A moored instrument frame stands on a welded cross. This part is one arm of it, joining the cross's through member to a corner post. Distances run outward from the middle of the cross, heights up from its underside.

- The through member offers an upright face 25 mm high at 12.5 mm.
- A round post, 25 mm outside and 20 mm inside, stands on the arm at 240.4 mm, with its foot at height 25 mm. It floods, and must drain through the arm.
- A stiffening flat, 8 mm thick and 21 mm high, is welded along the arm from 12.5 to 152.5 mm, with its lower edge at height 0.
- The post pulls up with 750 N while the middle is held down.
- The arm may reach 280 mm at most.
- It spends nine months at a time in sea water and is welded to all its neighbours. An aluminium alloy anode, clamped to one of the frame's posts, protects the welded steel.
- Ten are needed a year.

Stock angle suits this arm: its top flange seats the post, and its hanging leg gives depth in bending. I choose 25 × 25 × 4 mm in 316L, whose low carbon keeps the steel beside the welds resistant to corrosion. Left to itself it would still pit in sea water, above all in crevices, so it relies on the frame's anode. The flange is as wide as the post, and the 21 mm below it takes the stiffening flat exactly.

Where that flat ends, the angle alone carries 750 N × 88 mm = 66 N m. On a section modulus of about 600 mm³ this is 110 MPa. At the inner end, angle and flat together carry 171 N m on about 1,465 mm³, or 117 MPa. Both figures take the post as held sideways. An angle loaded along one leg also bends sideways, and with the post free to follow, the peaks are 145 and 158 MPa. Proof strength is roughly 220 MPa, so the arm holds either way.

The inner end is a plain square cut, because it butts on a flat face. The piece is 247.5 mm long and runs 7 mm past the post's outer wall, leaving room for the weld. A single 5 mm hole through the flange, on the post's axis, drains the tube. Sawing and one drilled hole complete the part.

CAD program (CadQuery, mm):

```python
"""Front angle, lying on its side.

x = 0 is the middle of the cross, and the arm runs outward along -X.
The flange's top face is y = 0 and the leg hangs toward +Y, so that height 0 is y = 25.
"""

from math import sqrt
import cadquery as cq

POST_PITCH = 340
POST_R = POST_PITCH / sqrt(2)
ANGLE, ANGLE_T, CROSS_L = 25, 4, 520  # laser-fused section with a sharp root
DRAIN_D = 5  # drain under the post
start = -CROSS_L / 2
end = -ANGLE / 2
drains = (-POST_R,)

angle = (
    cq.Workplane("YZ")
    .workplane(offset=start)
    .polyline([(0, 0), (ANGLE, 0), (ANGLE, ANGLE_T), (ANGLE_T, ANGLE_T), (ANGLE_T, ANGLE), (0, ANGLE)])
    .close()
    .extrude(end - start)
    .copyWorkplane(cq.Workplane("XZ"))
    .pushPoints([(x, ANGLE / 2) for x in drains])
    .hole(DRAIN_D)
)

result = angle
```
